- Spreads the light of a blue LED tape round the right front corner of a delivery robot, so that people ahead and beside it see it coming.
- Datum: the floor, under the robot's centre.
- The wall behind it, at height 105: front face 452 mm ahead, side face 242 mm out, corner radius 85 mm. All faces lean inward 1.2° going up.
- Tape: 8 mm wide, 1.5 mm thick, 2 W, stuck to that wall at mid-height 234. It runs from 69 mm right of centre on the front, round the corner, to 292 mm ahead of centre on the side. Its lead goes inward through a 4 mm hole in the wall behind it, 299 mm ahead of centre.
- Free height on the wall: 172 to 243. Above that its front edge rounds over.
- The bumper skirt below stands 6 mm further out than the wall and should take any knocks first.
- Wiped daily. 200 a year.

The band has to follow a leaning wall round a corner. A straight extrusion would need forming to that shape, and a mould is not worth its price for 200 pieces. Printed in translucent resin, the piece comes out with the right curve and lean at once.

It is 18 mm high and stands 4 mm off the wall, inside the line of the skirt. A groove in its back, 9 mm high, takes the 8 mm tape with half a millimetre above and below. The front over the groove is 1.6 mm thick, with 0.8 mm of air before the tape.

Above and below the groove, rims 4.5 mm high lie against the wall with 0.1 mm left for adhesive. The groove stops 5 mm short of both ends, so the glued rim runs all the way round and cleaning fluid stays out.

CAD program (build123d, mm):

```python
"""Right diffuser."""

import functools
import math
from build123d import *

BASE_L, BASE_W, BASE_R, BASE_LEAN = 452, 242, 85, 1.2
BASE_Z, BASE_TOP, RECESS_Z, RECESS_X = 105, 318, 248, -359
LIGHT_Z, LIGHT_H, LIGHT_T, LIGHT_Y, LIGHT_X = 225, 18, 4, 62, -285
ADD, CUT, KEEP = Mode.ADD, Mode.SUBTRACT, Mode.INTERSECT
SIDE_VIEW = Plane((0, 0, 0), (1, 0, 0), (0, -1, 0))  # u = x, v = z, depth = -y


def sin(degrees):
    return math.sin(math.radians(degrees))


def border(corners):
    """A closed wire through (u, v), or (u, v, radius), or (u, v, -chamfer)."""
    points, turns = [Vector(c[0], c[1]) for c in corners], []
    for k, (p, c) in enumerate(zip(points, corners)):
        r = c[2] if len(c) > 2 else 0
        u, v = (points[k - 1] - p).normalized(), (points[(k + 1) % len(points)] - p).normalized()
        half = math.radians(u.get_angle(v)) / 2
        run = r / math.tan(half) if r > 0 else -r
        a, b = p + u * run, p + v * run
        turns.append((a, b, [Edge.make_three_point_arc(a, p + (u + v).normalized() * (r / math.sin(half) - r), b)] if r > 0 else [Edge.make_line(a, b)] if r else []))
    return Wire([e for (_, b, turn), (a, _, _) in zip(turns, turns[1:] + turns[:1]) for e in (*turn, Edge.make_line(b, a))])


def prism(outline, start, end, plane=Plane.XY, mode=ADD):
    face = Face(border(outline)) if isinstance(outline, list) else outline
    extrude(plane.offset(start) * face, end - start, dir=plane.z_dir, mode=mode)


def cuboid(x0, x1, y0, y1, z0, z1, mode=ADD):
    with Locations(((x0 + x1) / 2, (y0 + y1) / 2, (z0 + z1) / 2)):
        Box(abs(x1 - x0), abs(y1 - y0), abs(z1 - z0), mode=mode)


@functools.cache
def base_body(wall=0, recess=True):
    low, top = BASE_Z - 15, BASE_TOP + 15
    grow = 15 * sin(BASE_LEAN) - wall
    with BuildPart() as body:
        with BuildSketch(Plane.XY.offset(low)):
            RectangleRounded(2 * (BASE_L + grow), 2 * (BASE_W + grow), BASE_R + grow)
        extrude(amount=top - low, taper=BASE_LEAN)
        if recess:  # a shelf in the front of the base, above the band; not cut for this piece
            prism([(-500, RECESS_Z - wall), (RECESS_X + wall, RECESS_Z + 6 - wall, 8 + wall), (RECESS_X + 4 + wall, top + 10), (-500, top + 10)], -300, 300, SIDE_VIEW, CUT)
            fillet([e for e in body.edges() if e.center().X < RECESS_X + 10 and RECESS_Z - 8 < e.bounding_box().min.Z and e.center().Z < top - 1 and e.bounding_box().min.Y * e.bounding_box().max.Y > -200 ** 2], 7 - wall)
    return body.part


def light_band(z0, z1, inner, outer, short=0):
    """A band round the left front corner of the base."""
    with BuildPart() as band:
        cuboid(-500, LIGHT_X - short, -300, -LIGHT_Y - short, z0, z1)
        add(base_body(-outer, False), mode=KEEP)
        add(base_body(-inner, False), mode=CUT)
    return band.part


def make_left_diffuser():
    with BuildPart() as diffuser:
        add(light_band(LIGHT_Z, LIGHT_Z + LIGHT_H, 0.1, LIGHT_T))
        add(light_band(LIGHT_Z + 4.5, LIGHT_Z + LIGHT_H - 4.5, -1, LIGHT_T - 1.6, 5), mode=CUT)
    return diffuser.part


with BuildPart() as diffuser:
    add(mirror(make_left_diffuser(), Plane.XZ, mode=Mode.PRIVATE))

result = diffuser.part
```
